The front bearing of a stepper motor, 47 mm outside with seals up to 41 mm across, sits in an aluminium hub and has to be held there against 260 N of thrust that pushes the shaft inward. Its outer ring stands 0.2 mm proud of the hub's face, which has a 68.4 mm recess 2 mm deep round it and four M4 threads, 9 mm deep, at 29 mm radius and 90 degrees apart. A 28 mm shaft turns through the middle, 12 mm of length is free behind the hub's face, and 1,500 are needed a year.

All this part has to do is press on a narrow ring of steel and touch nothing that turns. A flat ring does that, so it is laser cut from 5 mm mild steel plate, drilled and zinc plated. There is nothing to bend or turn.

The outside is 68 mm, which drops into the hub's recess with 0.2 mm all round and finds its own centre. The hole is 41 mm: the ring then bears on the bearing's outer ring only, from 41 to 47 mm, and stays off the seal.

Because the bearing stands proud, the screws pull the plate onto it before the plate can reach the hub. That makes stiffness matter more than strength, as 260 N is only 65 N a screw. Four 4.5 mm holes take M4 x 12 screws, which leaves nearly 7 mm of thread in the aluminium. With their heads, the assembly takes about 9 mm.

The model, in build123d:

```python
"""Bearing cap. It touches the outer ring only, and takes the thrust that pushes the shaft in. Its rim lies in the hub's recess."""

import math
from build123d import *

tie_angle = 45
ring_relief_d = 41
cap_d = 68
cap_t = 5
cap_r = 29
cap_hole = 4.5
UP = (Align.CENTER, Align.CENTER, Align.MIN)


def polar(r, angle):
    return r * math.cos(math.radians(angle)), r * math.sin(math.radians(angle))


cap_places = [polar(cap_r, tie_angle + 90 * k) for k in range(4)]

with BuildPart() as cap:
    Cylinder(cap_d / 2, cap_t, align=UP)
    Hole(ring_relief_d / 2)
    with Locations(*cap_places):
        Hole(cap_hole / 2)

result = cap.part
```
